Ninety of these layers make the iron core of a small servo motor's stator, 45 mm long: 4.5 million a year.

All sizes are about the motor's axis.
- Inside turns a rotor 32.2 mm in diameter with eight magnet poles, at up to 5,000 rpm. The gap should be about 0.4 mm.
- Outside is an aluminium frame with a 54.00 mm bore. It is shrunk on and must still grip at 100 C, when it has outgrown the steel by 0.05 mm.
- The core carries twelve coils, one on each tooth: 48 turns of 0.53 mm wire. A machine winds them, and its nozzle needs a lane of 2 mm beside a full coil. Hand winding is ruled out.
- End insulators locate by a 1.1 mm peg at 24.25 mm radius, on each tooth's centre line.
- The layers must hold together while the core is handled and wound.

The field changes at up to 5,000 / 60 × 4 = 333 Hz, so the core is built of thin electrical steel, 0.5 mm M400-50A, stamped in a progressive die.

In a closed ring, full coils nearly touch and no nozzle fits between them. The sheet is therefore a chain. Behind eleven slots the yoke is sheared up to a 0.6 mm hole, and the 0.54 mm of rim outside the hole is the hinge. At the twelfth slot the cut goes right through, with a small tongue to align the ends and a groove for the weld. The stack is wound straight, then rolled shut.

The bore is 33 mm for the 0.4 mm gap. The outside is 54.08 mm, so 0.03 mm of interference is left at 100 C. Teeth are 4.4 mm wide, with 1.9 mm between their shoes.

A dimple of 1.6 mm on every tooth, 0.2 mm deep, locks each layer to the next. The peg holes are 1.2 mm.

The part in CadQuery (millimetres):

```python
"""Stator sheet."""

import math
import cadquery as cq

FRAME_BORE = 54
TEETH = 12
FIRST_TOOTH = 15
SHEET_T = 0.5
STATOR_BORE, SHRINK_FIT, TOOTH_W, SHOE_BACK, SLOT_FLOOR, SLOT_MOUTH, SLOT_CORNER = 33, 0.08, 4.4, 17.3, 23.4, 1.9, 0.3
HINGE_R, HINGE_HOLE, SHEAR_END, SHEAR_W = 26.2, 0.6, 26, 0.02  # the rim outside each hole is the hinge; a shear is drawn as a hairline
SEAM_ANGLE, TONGUE_R, TONGUE, WELD_GROOVE_R = 270, 25.2, 0.5, 27.4  # at the seam the hole opens to the rim, and the weld fills it
DIMPLE_AT, DIMPLE_D, DIMPLE_H = 20.5, 1.6, 0.2
PEG_AT = 24.25
PEG_HOLE = 1.2
TOOTH_ANGLES = [FIRST_TOOTH + k * 360 / TEETH for k in range(TEETH)]
SLOT_ANGLES = [angle - 180 / TEETH for angle in TOOTH_ANGLES]


def sin(degrees):
    return math.sin(math.radians(degrees))


def cos(degrees):
    return math.cos(math.radians(degrees))


HINGE_SHEAR = [(SLOT_FLOOR, 0), (SHEAR_END, 0)]
SEAM_SHEAR = [(SLOT_FLOOR, 0), (TONGUE_R - TONGUE, 0), (TONGUE_R, TONGUE), (TONGUE_R + TONGUE, 0), (SHEAR_END, 0)]


def slot_outline():
    """One slot about the x axis, from inside the bore round to the other side: (x, y, corner radius)."""
    half = 180 / TEETH
    on_tooth = lambda along, across: (along * cos(half) + across * sin(half), along * sin(half) - across * cos(half))
    shoe = (SHOE_BACK * sin(half) - SLOT_MOUTH / 2) / cos(half)
    side = [(STATOR_BORE / 2 - 1, SLOT_MOUTH / 2, 0), (*on_tooth(SHOE_BACK, shoe), SLOT_CORNER), (*on_tooth(SHOE_BACK, TOOTH_W / 2), SLOT_CORNER), (*on_tooth(SLOT_FLOOR, TOOTH_W / 2), SLOT_CORNER)]
    return [*side, (SLOT_FLOOR / cos(half), 0, SLOT_CORNER), *[(x, -y, r) for x, y, r in side[::-1]]]


def shear_line(points):
    outline = [(x, y - SHEAR_W / 2) for x, y in points] + [(x, y + SHEAR_W / 2) for x, y in points[::-1]]
    return cq.Workplane("XY").polyline(outline).close().extrude(SHEET_T)


def make_stator_sheet():
    """A chain of twelve teeth. The yoke is sheared up to a hinge behind eleven slots, and right through, with a tongue, behind the twelfth.
    Dimples interlock the sheets. The stack is opened out straight for winding, rolled up again on a mandrel and welded along its seam."""
    corners = slot_outline()
    slot = (
        cq.Workplane("XY")
        .polyline([(x, y) for x, y, _ in corners])
        .close()
        .extrude(SHEET_T)
        .edges("|Z and (not <X)")
        .fillet(SLOT_CORNER)
    )
    hinge_hole = cq.Workplane("XY").center(HINGE_R, 0).circle(HINGE_HOLE / 2).extrude(SHEET_T)
    weld_groove = (
        cq.Workplane("XY")
        .center((HINGE_R + WELD_GROOVE_R) / 2, 0)
        .slot2D(WELD_GROOVE_R - HINGE_R + HINGE_HOLE, HINGE_HOLE)
        .extrude(SHEET_T)
    )
    hinge_slot = slot.union(shear_line(HINGE_SHEAR)).union(hinge_hole)
    seam_slot = slot.union(shear_line(SEAM_SHEAR)).union(weld_groove)

    sheet = (
        cq.Workplane("XY")
        .circle((FRAME_BORE + SHRINK_FIT) / 2)
        .circle(STATOR_BORE / 2)
        .polarArray(PEG_AT, FIRST_TOOTH, 360, TEETH)
        .circle(PEG_HOLE / 2)
        .extrude(SHEET_T)
    )
    for angle in SLOT_ANGLES:
        cutter = seam_slot if angle == SEAM_ANGLE else hinge_slot
        sheet = sheet.cut(cutter.rotate((0, 0, 0), (0, 0, 1), angle))

    dimples = (
        cq.Workplane("XY")
        .polarArray(DIMPLE_AT, FIRST_TOOTH, 360, TEETH)
        .circle(DIMPLE_D / 2)
        .extrude(DIMPLE_H)
    )
    return sheet.union(dimples.translate((0, 0, SHEET_T))).cut(dimples)


result = make_stator_sheet()
```
